Design the bar between a crane's steering joint and its bought handle head. The operator walks behind and steers with it.

- Front: it joins the vertical rear face of a 50 mm square steel block. The face's centre is 1,082 mm above the floor and is the datum. This is its place at rest, with the brake on. The block hinges on a level cross pin 75 mm ahead of the datum, at the same height, and the crane drives only while the bar is lifted by 6 to 49°.
- The crane's rear hood ends 103 mm behind the datum, with its roof at 1,010 mm. The grips must be at least 450 mm behind the hood, to leave room for the feet.
- Handle head: a socket of 40.2 mm bore, 50 mm deep, with a level cross hole for an M8 bolt 25 mm from its mouth. Its axis must rise at 30° toward the hands. The grips lie about 135 mm beyond the bar's end.
- Grip height: 1.15 to 1.35 m.
- Load: 300 N sideways at the grips.
- 20 a year, used indoors.

A 40 mm tube fits the handle's socket directly, so one bent tube does the whole job, without a welded elbow. I take S355 with a 3 mm wall. The grips lie 0.64 m behind the root, so 300 N makes 192 N m there; with a section modulus of 3.0 cm³ that is 64 MPa.

The shape follows the walker:

- A level run of 347 mm carries the tube past the hood, 52 mm above its roof.
- One bend of 30° follows, on a 120 mm radius. That is three tube diameters, gentle enough for an ordinary bender.
- A straight end of 130 mm leaves 80 mm of tube between the bend and the 50 mm socket.

The end lies 520 mm behind the root and 81 mm above it. This puts the grips about 530 mm behind the hood and 1.23 m above the floor at rest. Lifted by 6 to 10° to drive, they are 1.30 to 1.35 m up and still about 500 mm behind the hood.

Lifted further, the bar misses both needs, and with only one switch in the joint the crane would still drive: beyond 18° the grips are less than 450 mm behind the hood, and at 49° only about 180 mm, at a height of 1.72 m. The walker can choose a lower grip, but the feet must keep their room. So I ask the designer of the joint's fork for a second switch, which puts the brake on above 18°: an M12 inductive sensor like the present one, wired in series with it, so that the crane drives only while both see the block. Its hole goes through the fork's cheek 45 mm from the pin's centre, toward the hands and 18° below the level. There the lower edge of the block passes the sensor's middle at 16° of lift, which leaves 2° for the sensor to let go. The present one can't just be moved: it sees the block over 43° of lift, so it would then let the crane drive with the bar at rest. Between 10 and 18° the grips can still rise to 1.44 m, so the height is kept only while the walker holds them lower. The bar itself needs no change for the second switch, but the crane mustn't be used until that switch is in and is seen to put the brake on by 18°.

A 9 mm cross hole, 25 mm from the end, takes the M8 bolt that keeps the head from turning or pulling off.

The model, in CadQuery:

```python
"""Tiller."""

import cadquery as cq
import math

CLEAR = {3: 3.4, 4: 4.5, 5: 5.5, 6: 6.6, 8: 9, 10: 11, 12: 13.5, 16: 18, 20: 22}
TILLER = (40, 3)
TILLER_RUN = 347
TILLER_R = 120
TILLER_RISE = 30
TILLER_END = 130
TILLER_SCREW = 25

rise = math.radians(TILLER_RISE)

path = (
    cq.Workplane("YZ")
    .lineTo(TILLER_RUN, 0)
    .tangentArcPoint((TILLER_R * math.sin(rise), TILLER_R * (1 - math.cos(rise))))
    .polarLine(TILLER_END, TILLER_RISE)
)

tiller = (
    cq.Workplane("XZ")
    .circle(TILLER[0] / 2)
    .circle(TILLER[0] / 2 - TILLER[1])
    .sweep(path)
)

# The screw hole crosses the tube near its raised end
screw = (
    cq.Workplane("YZ", origin=(0, TILLER_RUN, TILLER_R))
    .transformed(rotate=(0, 0, TILLER_RISE))
    .moveTo(TILLER_END - TILLER_SCREW, -TILLER_R)
    .circle(CLEAR[8] / 2)
    .extrude(TILLER[0], both=True)
)

result = tiller.cut(screw)
```
